The left hand of a toy robot: a closed fist with four fingers and a thumb to the front. It holds nothing, but a child turns it at the wrist, and it should stay where it is put.

Datum is the forearm's end face, up being into the forearm. The forearm closes round the wrist in two halves. Its end wall is 1.8 mm thick with a 6.25 mm hole; inside, there is room up to 4.8 mm. A rubber ring, 6 mm inside with 1.5 mm cord, gives the friction.

A cuff is cemented to the hand directly under the forearm. Its top is 1.8 mm thick with a 9.25 mm hole, and it must pass over whatever is above. Inside, at its lower edge, it is 18.8 mm wide and leaves 10.2 mm from the axis to the back of the hand. It ends 19.5 mm down at the back and about 6 mm down at the palm.

Allow for 10 N sideways at the fingers, 30 mm down. 100,000 a year.

Hand and wrist are one ABS moulding, so nothing can come off. The stem is 6 mm in diameter, with a 9 mm flange from 3.05 to 4.35 mm up. The forearm's halves trap this flange, and the ring is squeezed into the 1.25 mm beneath it. The flange also just passes the cuff's 9.25 mm hole. Below, a 9 mm spigot centres the cuff and an 11.2 mm collar seats it.

At the stem, 10 N × 30 mm on a section modulus of 19 mm³ gives about 16 MPa, within reach of ABS. A 3.2 mm bore keeps the stem's wall near 1.3 mm, so it doesn't sink.

A solid palm would sink too. I core it from the inner side and leave about 2.5 mm at the back of the hand. Gaps of 1.2 mm divide the fingers, which begin below the cuff and can be wider than its inside, 20.8 mm. The tool parts through the middle of the hand and uses three slides.

The model, in CadQuery:

```python
"""Left fist."""

import math
import cadquery as cq

WALL = 1.8
DRAFT = 0.7  # of the knuckle bosses and the wrist's bore, degrees
FAR = 40  # well past the hand, for cutters
PLAY = 0.25
SEAT = 0.05
LEAD_IN = 0.3
WRIST_D, WRIST_BORE, WRIST_FLANGE_D, WRIST_FLANGE_Z, FLANGE_T, WRIST_COLLAR_D = 6, 3.2, 9, 3.05, 1.3, 11.2
FINGER_CREASE = ((13, -21.8), (9.4, -21.8), (8.8, -25), (2.2, -29), (-10.5, -28.4), (-10.5, -34), (13, -34))
FINGER_JOINTS, FINGER_JOINT_D = ((5.4, -28.1), (-3, -29.6)), 1.2
PALM = ((-6.1, -5.8), (6.1, -5.8), (8, -10), (8.4, -22), (-1.5, -22), (-2, -19), (-6.3, -14), (-6.5, -10))
PALM_POCKET, PALM_FLOOR_X, FINGER_ROOT_X = ((-7.2, -20.5), (7.2, -20.5), (7.2, -7.3), (-7.2, -7.3)), 5.6, 1  # the palm is cored out from its inner side
FINGERS = ((10.4, -20), (9.6, -25.5), (2.4, -29.8), (-9.3, -29.3), (-9, -25.2), (1.4, -25.7), (5.9, -23), (6.3, -20))
THUMB = ((-1.5, -9.8), (-6.5, -8.3), (-10.5, -12), (-10.8, -19), (-7, -19.5), (-5.8, -16.8), (-1.5, -15))
PALM_Y, FINGERS_Y, THUMB_Y, FINGER_GAP, KNUCKLE = 8.6, 10.4, (6.6, 10.6), 1.2, ((7.9, -22.3), 3)


def mitres(outline):
    """For each corner of a polygon, the step that moves both its sides in by 1."""
    points = [cq.Vector(p[0], p[1], 0) for p in outline]
    sides = list(zip(points, points[1:] + points[:1]))
    inward = cq.Vector(0, 0, math.copysign(1, sum(p.cross(q).z for p, q in sides)))
    normals = [inward.cross(b - a).normalized() for a, b in sides]
    return [(m + n) * (1 / (1 + m.dot(n))) for m, n in zip(normals[-1:] + normals, normals)]


def plane(axis, at=0):
    """The sketch plane square to an axis, with the two other axes in their usual order: (y, z), (x, z) or (x, y)."""
    name, origin = {"X": ("YZ", (at, 0, 0)), "Y": ("XZ", (0, at, 0)), "Z": ("XY", (0, 0, at))}[axis]
    return cq.Plane.named(name, origin)


def box(a0, a1, b0, b1):
    return (a0, b0), (a1, b0), (a1, b1), (a0, b1)


def inset(outline, by):
    """A polygon with each side moved in by so much."""
    return [(p[0] + way.x * by, p[1] + way.y * by) for p, way in zip(outline, mitres(outline))]


def prism(axis, outline, start, end, draft=0.0, radius=0.0):
    """A polygon, its corners rounded, extruded along an axis; it narrows toward the end by the draft, in degrees."""
    narrow, wires = abs(end - start) * math.tan(math.radians(draft)), []
    for along, corners in ((start, outline), (end, inset(outline, narrow))):
        wire = cq.Wire.makePolygon([cq.Vector(x, y, 0) for x, y in corners], close=True)
        if radius:
            wire = wire.fillet2D(radius, wire.Vertices())
        wires.append(wire.moved(cq.Location(plane(axis, along))))
    if draft:
        return cq.Solid.makeLoft(wires, True)
    return cq.Solid.extrudeLinear(wires[0], [], plane(axis, end).origin - plane(axis, start).origin)


def turned(axis, at, profile):
    """A profile of (radius, along) revolved about an axis through a point."""
    base = plane(axis)
    origin, across = base.toWorldCoords(at), base.xDir
    return (
        cq.Workplane(cq.Plane(origin, across, across.cross(plane(axis, 1).origin)))
        .polyline(profile)
        .close()
        .revolve(360, (0, 0), (0, 1))
        .rotate(origin, origin + base.zDir, 37)
        .val()
    )


def pin(axis, at, d, start, end, draft=DRAFT, tip=0.0):
    """A round boss or core pin, d across at its end and wider toward its start; tip: a chamfer at the end, or a flare if negative."""
    root, way = d / 2 + abs(end - start) * math.tan(math.radians(draft)), math.copysign(1, end - start)
    nose = [(d / 2, end - way * abs(tip)), (d / 2 - tip, end)] if tip else [(d / 2, end)]
    return turned(axis, at, [(0, start), (root, start), *nose, (0, end)])


def drafted(axis, outline, start, middle, end, radius=0.0, draft=1.0):
    """An extrusion that is widest at the parting between its ends."""
    return prism(axis, outline, middle, start, draft, radius).fuse(prism(axis, outline, middle, end, draft, radius)).clean()


BETWEEN_FINGERS = (-FINGERS_Y / 2, 0, FINGERS_Y / 2)


def palm_core():
    return prism("X", PALM_POCKET, -FAR, PALM_FLOOR_X, 0.55, 1)


def finger_slits():
    tip, inner = FINGERS[4]
    return [prism("Z", box(tip - 1, FINGER_ROOT_X, y - FINGER_GAP / 2 - 0.02, y + FINGER_GAP / 2 + 0.02), inner - 5, inner + 0.3, 0.6) for y in BETWEEN_FINGERS]


def make_right_fist():
    """Palm, curled fingers and thumb, on a flanged stem that turns in the forearm."""
    neck, flange, collar, hood = WRIST_D / 2, WRIST_FLANGE_D / 2, WRIST_COLLAR_D / 2, -WALL - SEAT
    stem = (
        cq.Workplane("XZ")
        .polyline([
            (0, PALM[0][1] - 1), (collar, PALM[0][1] - 1), (collar, hood - 0.8), (collar - 0.6, hood),
            (flange, hood), (flange, -PLAY), (neck, -PLAY), (neck, WRIST_FLANGE_Z), (flange, WRIST_FLANGE_Z),
            (flange, WRIST_FLANGE_Z + FLANGE_T - LEAD_IN), (flange - LEAD_IN, WRIST_FLANGE_Z + FLANGE_T), (0, WRIST_FLANGE_Z + FLANGE_T),
        ])
        .close()
        .revolve(360, (0, 0), (0, 1))
    )
    hand = cq.Workplane().add([
        drafted("Y", PALM, -PALM_Y, 0, PALM_Y, 1),
        drafted("Y", FINGERS, -FINGERS_Y, 0, FINGERS_Y, 1.5),
        prism("Y", THUMB, *THUMB_Y, 3, 1.2),
    ])
    knuckles = cq.Workplane().add([pin("Y", *KNUCKLE, side * (FINGERS_Y - 1), side * (FINGERS_Y + 0.6), tip=LEAD_IN) for side in (1, -1)])
    gaps = cq.Workplane().add([
        palm_core(),
        *finger_slits(),
        *(prism("Y", FINGER_CREASE, y - FINGER_GAP / 2, y + FINGER_GAP / 2) for y in BETWEEN_FINGERS),
    ])
    bores = cq.Workplane().add([
        pin("Z", (0, 0), WRIST_BORE, FAR / 4, PALM[0][1]),
        *(pin("Y", at, FINGER_JOINT_D, -FAR, FAR, 0) for at in FINGER_JOINTS),
    ])
    return stem.union(hand).union(knuckles).cut(gaps).cut(bores)


piece = make_right_fist()

result = piece.mirror("YZ")
```
